A memory card stands upright in the roof of a motor drive and sticks out of it. It needs a removable cover that keeps the drive at IP65 and survives knocks on a packaging machine. Datum: the middle of the metal pad round the card, z up from its face.
- Card: 24 mm wide in y, 1.4 mm thick in x, its top at z 25.5.
- Pad: 15 x 35 mm with R2.5 corners, and lobes of 3.6 mm radius at (8.5, 11.5) and (-8.5, -11.5). Each lobe has an M3 thread 6 mm deep.
- Seal: sponge 1.5 mm thick on the pad, to be squeezed to 1.0 mm and no further. It is cut back to a radius of 2.8 mm round the screws.
- Cover and screws come off with a common screwdriver.
- Electrical enclosure, so flame-retardant.
- Production: 5,000 a year.

Knocks decide the material: flame-retardant polycarbonate is tough, and it moulds in one piece with the mould parting at the sealing face.

The cover is a hollow post on a 3.5 mm base that follows the pad and its lobes. The post is 10.5 x 31.5 mm at its foot and leans in by 4 degrees, with walls of about 1.5 mm. Inside, the ceiling is at z 26.4, which leaves 0.9 mm over the card. At the card's top the hollow is still about 25.6 mm wide, so 0.8 mm remains each side. Corners in the hollow are R0.8, since polycarbonate cracks from sharp ones. Outside, a knock bends the post most at its foot, so that is R0.8 too, but R0.4 beside the screw heads, since R0.8 would reach 0.2 mm under them. Each screw seat is 3.1 mm in radius and joined to the post by a bridge 3.8 mm wide; a plain round seat, even of 3.3 mm, would stop 0.04 mm short of the post at its top and leave a slit. The bridges' ends meet the post in sharp corners, but these run up the post, along the pull of a knock and not across it.

Under each screw a collar reaches down 1 mm to the pad. It sets the sponge at 1.0 mm and keeps the screws from bending the base. M3 x 10 screws pass 5.5 mm of plastic and hold in 4.5 mm of thread. They go in dry, because thread locker attacks polycarbonate.

The model, in OpenSCAD:

```openscad
// Card cover. Its sealing face is on z = 0, 1 mm above the pad's face, and the pad's middle is at x = 163, y = 0. PAD_TOP and POST_TOP are heights in the drive.

$fn = 96;
eps = 0.01;

SIDES = [1, -1];
INSIDE_R = 0.8;  // inside corners of the mouldings, half their wall
COVER_GAP = 1;
COLLAR_R = 2.8;
CARD_X = 163;
PAD_L = 15;
PAD_W = 35;
PAD_R = 2.5;
PAD_TOP = 79;
CARD_SCREWS = [for (s = SIDES) [CARD_X + s * 8.5, s * 11.5]];
CARD_LOBE = 3.6;
POST_BASE = 3.5;
POST_L = 10.5;
POST_W = 31.5;
POST_R = 2.2;
POST_TOP = 107;
POST_DRAFT = 4;
POST_WALL = 1.6;
// screw seats, and the bridges that join them to the post; INSIDE_R would reach under the screw heads
SEAT_R = 3.1;
BRIDGE_W = 3.8;
BRIDGE_R = 0.4;

height = POST_TOP - PAD_TOP - COVER_GAP;

function lean(height, angle) = height * tan(angle);

// Puts its children at the corner centres of a length x width rectangle with corners of radius r.
module corners(length, width, r = 0) {
    for (x = SIDES, y = SIDES)
        translate([CARD_X + x * (length / 2 - r), y * (width / 2 - r), 0])
            children();
}

// Round bosses or holes, of radius r at zs[0], that narrow by taper toward zs[1].
module boss(places, r, zs, taper = 0) {
    h = abs(zs[1] - zs[0]);
    tip = r - lean(h, taper);
    up = zs[1] > zs[0];
    for (at = places)
        translate([at[0], at[1], min(zs)])
            cylinder(h = h, r1 = up ? r : tip, r2 = up ? tip : r);
}

// A moulded pocket from its mouth at z = 0 to its floor at depth, with every inside corner rounded.
module pocket(length, width, depth, taper) {
    hull()
        for (z = [-INSIDE_R, depth - INSIDE_R]) {
            inset = lean(z, taper) + INSIDE_R / cos(taper);
            corners(length - 2 * inset, width - 2 * inset)
                translate([0, 0, z])
                    sphere(INSIDE_R);
        }
}

// The outline that the card cover and its pad share.
module card_pad(h, taper) {
    hull()
        corners(PAD_L, PAD_W, PAD_R)
            cylinder(h = h, r1 = PAD_R, r2 = PAD_R - lean(h, taper));
    boss(CARD_SCREWS, CARD_LOBE, [0, h], taper);
}

// The drafted post with its rounded foot, in layers that all stand in the pad.
module post() {
    steps = 24;
    foot_r = POST_R + INSIDE_R * (1 / cos(POST_DRAFT) - tan(POST_DRAFT));
    // corner radius and height, from the foot up
    profile = concat(
        [for (i = [0 : steps])
            let (a = 270 - i * (90 - POST_DRAFT) / steps)
            [foot_r + INSIDE_R * cos(a), POST_BASE + INSIDE_R * (1 + sin(a))]],
        [[POST_R - lean(height - POST_BASE, POST_DRAFT), height]]
    );
    root = POST_BASE - 0.5;
    for (i = [0 : len(profile) - 2]) {
        low = profile[i];
        high = profile[i + 1];
        hull()
            corners(POST_L, POST_W, POST_R)
                rotate_extrude()
                    polygon([[0, root], [low[0], root], low, high, [0, high[1]]]);
    }
}

// Section of the bridge between post and screw seat, from the post's middle. Its upright lies 0.01 inside the post's face, so that the two bodies cross.
module seat_bridge() {
    seat = POST_BASE + 1;
    function face(z) = POST_L / 2 - lean(z - POST_BASE, POST_DRAFT) - 0.01;
    offset(r = -BRIDGE_R)
        offset(delta = BRIDGE_R)
            polygon([
                [POST_L / 2 - 1, POST_BASE - 1],
                [PAD_L / 2, POST_BASE - 1],
                [PAD_L / 2, seat],
                [face(seat), seat],
                [face(seat + 1), seat + 1]
            ]);
}

difference() {
    union() {
        card_pad(POST_BASE, 1);
        post();
        for (i = [0, 1])
            translate([CARD_X, CARD_SCREWS[i][1], 0])
                rotate([90, 0, i * 180])
                    linear_extrude(height = BRIDGE_W, center = true)
                        seat_bridge();
        boss(CARD_SCREWS, SEAT_R, [POST_BASE - 1, POST_BASE + 1], 1);
        boss(CARD_SCREWS, COLLAR_R + lean(eps, 3), [eps, -COVER_GAP], 3);
    }
    pocket(POST_L - 2 * POST_WALL + 0.5, POST_W - 2 * POST_WALL + 0.5, height - POST_WALL, POST_DRAFT - 0.3);
    boss(CARD_SCREWS, 1.7 + lean(eps, 1), [POST_BASE + 1 + eps, -COVER_GAP - eps], 1);
}
```
